- Carries a small circuit board upright on the back of a robot arm's base. It must come off without disturbing the arm.
- Board: 42 x 33, the long side upright, holes for M2.5 at 37 x 28. It stands on 6 mm threaded spacers, 5 across flats.
- The base has a level dovetail groove, open on the left and closed 20.15 right of centre. It is 16 wide at its blunted mouth, 18.7 inside and 3.35 deep. Its upper flank has a recess, 0.9 deep, from 8 to 14.45 left of centre.
- Cables plug in from the left, and a pull of 20 N on one must not draw the plate out.
- The folded arm comes to rest on the plate's upper edge, 27.5 above the groove's middle. A flat lead, 4.3 x 1.4, crosses that edge 3 left of centre and must not be pinched.
- Needed: 10,000 a year, for indoor use, with no tooling.

Plugs pull the plate the same way as it slides out, so friction in the groove isn't enough. The ridge, 15 mm at its neck and 18.4 mm at its crest, has 0.15 mm of play a side. A latch is cut into its upper flank: a strip 1.8 mm thick and 22 mm long, with a barb of 0.9 mm, 20.5 mm from its root, that springs into the groove's recess. Bending it by 0.9 mm strains it by 1.5 x 1.8 x 0.9/20.5² = 0.6%, which PLA stands. With the board off, a screwdriver in the gap above the strip presses it down and frees it.

The plate is 51 x 42 x 4 mm, a margin of 4.5 mm round the board. Screw heads lie in bores 2.4 mm deep in the face toward the base, so they don't rub on it. A notch in the upper edge, 3.5 mm deep and 7 mm wide at its floor, keeps the lead below the resting arm.

It is a PLA filament print, laid on the board's side with the ridge on top, so it needs no tool and no support.

The model, in FreeCAD:

```python
"""Board plate: x up, y to the arm's left, z backward, from the middle of the face toward the base.

HOLDER_BACK, DOVETAIL_Z and PLATE_Z are in the base's coordinates: x forward, z up from the table. The groove's middle is at x = -2 here.
"""

import FreeCAD as App
import Part
from FreeCAD import Vector

HOLDER_BACK = -66.5
DOVETAIL_Z, DOVETAIL_NECK, DOVETAIL_WIDE, DOVETAIL_DEEP = 51, 15, 18.4, 3.2  # the plate's ridge; the groove is larger by the play
PLATE_L, PLATE_W, PLATE_T, PLATE_R, PLATE_Z = 51, 42, 4, 7, 53
PLATE_BORE, PLATE_BORE_DEEP, RIDGE_HALF = 5.6, 2.4, 20
NOTCH_Y, NOTCH_W, NOTCH_DEEP = 3, 7, 3.5  # the folded upper arm lands on the plate's top edge, and the flat lead lies below it in this notch
LATCH_ROOT, LATCH_RAMP, LATCH_TIP, LATCH_T, LATCH_BARB, LATCH_SLIT = -8, 8, 14, 1.8, 0.9, 1.2  # the latch in the plate's ridge
BOARD_HOLE_D = 2.7
BOARD_PITCH = (37, 28)
BOARD_HOLES = [(x * BOARD_PITCH[0] / 2, y * BOARD_PITCH[1] / 2) for x in (-1, 1) for y in (-1, 1)]


def block(x0, x1, y0, y1, z0, z1):
    return Part.makeBox(x1 - x0, y1 - y0, z1 - z0, Vector(x0, y0, z0))


def side(points, y):
    """Points at y, seen from the arm's right; their axes are the plate's x and z."""
    return [Vector(x, y, z) for x, z in points]


def both_sides(half):
    """A whole outline from the points of its left half."""
    return [*half, *((x, -y) for x, y in reversed(half))]


def outline(points):
    """A polygon."""
    return Part.Face(Part.makePolygon([*points, points[0]]))


def dovetail(play=0.0, raised=0.0):
    """The plate's ridge, seen from the side in the base's coordinates."""
    neck, wide, floor = DOVETAIL_NECK / 2 + play, DOVETAIL_WIDE / 2 + play, HOLDER_BACK + DOVETAIL_DEEP
    return [(x, DOVETAIL_Z + z + raised * (z > 0)) for x, z in both_sides([(HOLDER_BACK, neck), (floor - 0.8, wide), (floor + play, wide)])]


def ramp(start, end):
    """A solid between two outlines of the barb; its slanted flank, from the third point to the fourth, is twisted."""
    faces = [outline(start), outline(end)]
    for i in range(len(start)):
        j = (i + 1) % len(start)
        if i == 2:
            flank = Part.makeRuledSurface(Part.makeLine(start[i], start[j]), Part.makeLine(end[i], end[j]))
            faces.append(flank.Faces[0])
        else:
            faces.append(outline([start[i], start[j], end[j], end[i]]))
    return Part.Solid(Part.Shell(faces))


ridge = [(z - PLATE_Z, HOLDER_BACK - x) for x, z in dovetail()]
(neck, _), (wide, knee), (_, crest) = ridge[:3]
back = neck - LATCH_T
barb = lambda low, high: [(back, PLATE_T), (low, PLATE_T), (low, 0), (high, knee), (high, crest), (back, crest)]

plate = block(-PLATE_L / 2, PLATE_L / 2, -PLATE_W / 2, PLATE_W / 2, 0, PLATE_T)
plate = plate.makeFillet(PLATE_R, [e for e in plate.Edges if abs(e.Vertexes[0].Z - e.Vertexes[1].Z) > 1e-6])
notch = both_sides([(-NOTCH_DEEP, NOTCH_W / 2), (1, NOTCH_W / 2 + NOTCH_DEEP + 1)])
notch = outline([Vector(PLATE_L / 2 + x, NOTCH_Y + y, 0) for x, y in notch])
plate = plate.cut(notch.extrude(Vector(0, 0, PLATE_T))).Solids[0]
plate = plate.makeChamfer(0.5, [e for e in plate.Edges if abs(e.Vertexes[0].Z - e.Vertexes[1].Z) < 1e-6])
plate = plate.fuse(outline(side(ridge, -RIDGE_HALF)).extrude(Vector(0, 2 * RIDGE_HALF, 0))).removeSplitter()

# The latch holds against the pull of the plugs; with the board off, a screwdriver in the gap above it presses it down and frees it.
plate = plate.cut(block(back - LATCH_SLIT, wide + 0.2, LATCH_ROOT, LATCH_TIP + LATCH_SLIT, crest, PLATE_T))
full = side(barb(neck + LATCH_BARB, wide + LATCH_BARB), LATCH_TIP - 1.5)
plate = plate.multiFuse([
    block(back, neck, LATCH_ROOT, LATCH_RAMP, crest, PLATE_T),
    ramp(side(barb(neck, neck + 0.1), LATCH_RAMP), full),
    outline(full).extrude(Vector(0, 1.5, 0)),
]).removeSplitter()

for x, y in BOARD_HOLES:
    plate = plate.cut(Part.makeCylinder(BOARD_HOLE_D / 2, PLATE_T, Vector(x, y, 0)))
    plate = plate.cut(Part.makeCylinder(PLATE_BORE / 2, PLATE_BORE_DEEP, Vector(x, y, 0)))

result = plate.removeSplitter()
Part.show(result)
```
